A gripper's dust filter is also the gasket between its valve floor and a removable plate. A thin filter cloth, 0.2 mm, lies in the middle; this piece covers it on each side, glued on so that the glue fills the weave between the cells.

- Face 440 x 320 mm, with 221 cells: nine rows 32 mm apart, alternately 25 and 24 at 16.5 mm pitch, centred.
- The plate below has 9 mm holes at the cells, the floor above has slots of 3 x 6.5 mm.
- Studs of 12 mm pass at (±140, ±80).
- At the studs the complete filter is clamped to 2.9 mm. Farther away the plate bows by up to about 0.9 mm, and the cells must still be parted from each other.
- The clamping force should stay under 450 N a stud.
- Taken out weekly by hand. 200 a year.

The bow decides this piece: the gasket needs more squeeze than the plate's 0.9 mm, at low force. Two facings of 2 mm and the cloth make 4.2 mm free, so clamping to 2.9 mm gives 1.3 mm.

The material is a very soft closed-cell EPDM sponge that needs about 14 kPa for 25% squeeze. Over the 0.119 m² left between the holes that is 1.67 kN, or about 417 N a stud. The 25% is taken as the mean: the sponge is squeezed by a third at the studs, but only by a tenth where the plate bows most.

Laser cutting makes the holes without a tool. At the cells they are 11 mm, 1 mm outside the plate's holes all round, so a slightly shifted filter does not choke them. In a row 5.5 mm of sponge still parts the cells. The stud holes are 13 mm, loose enough to lift the filter off by hand, with 4 mm of sponge left to the nearest cell.

CAD program (CadQuery, mm):

```python
"""Filter facing."""

import cadquery as cq

LENGTH, WIDTH = 440, 320
CELL_PITCH, ROW_PITCH = 16.5, 32
ROWS, ROW_CELLS = 9, 25
PAD_R = 2  # corner radius
FACING_T, FACING_HOLE = 2, 11
STUD_X, STUD_Y = 140, 80
STUD_HOLE = 13
QUADRANTS = [(1, 1), (-1, 1), (-1, -1), (1, -1)]
CELL_ROWS = [((row - (ROWS - 1) / 2) * ROW_PITCH, ROW_CELLS - row % 2) for row in range(ROWS)]
CELLS = [((k - (count - 1) / 2) * CELL_PITCH, y) for y, count in CELL_ROWS for k in range(count)]
STUDS = [(sx * STUD_X, sy * STUD_Y) for sx, sy in QUADRANTS]

facing = (
    cq.Workplane("XY")
    .box(LENGTH, WIDTH, FACING_T, centered=(True, True, False))
    .edges("|Z")
    .fillet(PAD_R)
    .faces(">Z")
    .workplane(origin=(0, 0, FACING_T))
    .pushPoints(CELLS)
    .hole(FACING_HOLE)
    .faces(">Z")
    .workplane(origin=(0, 0, FACING_T))
    .pushPoints(STUDS)
    .hole(STUD_HOLE)
)

result = facing
```
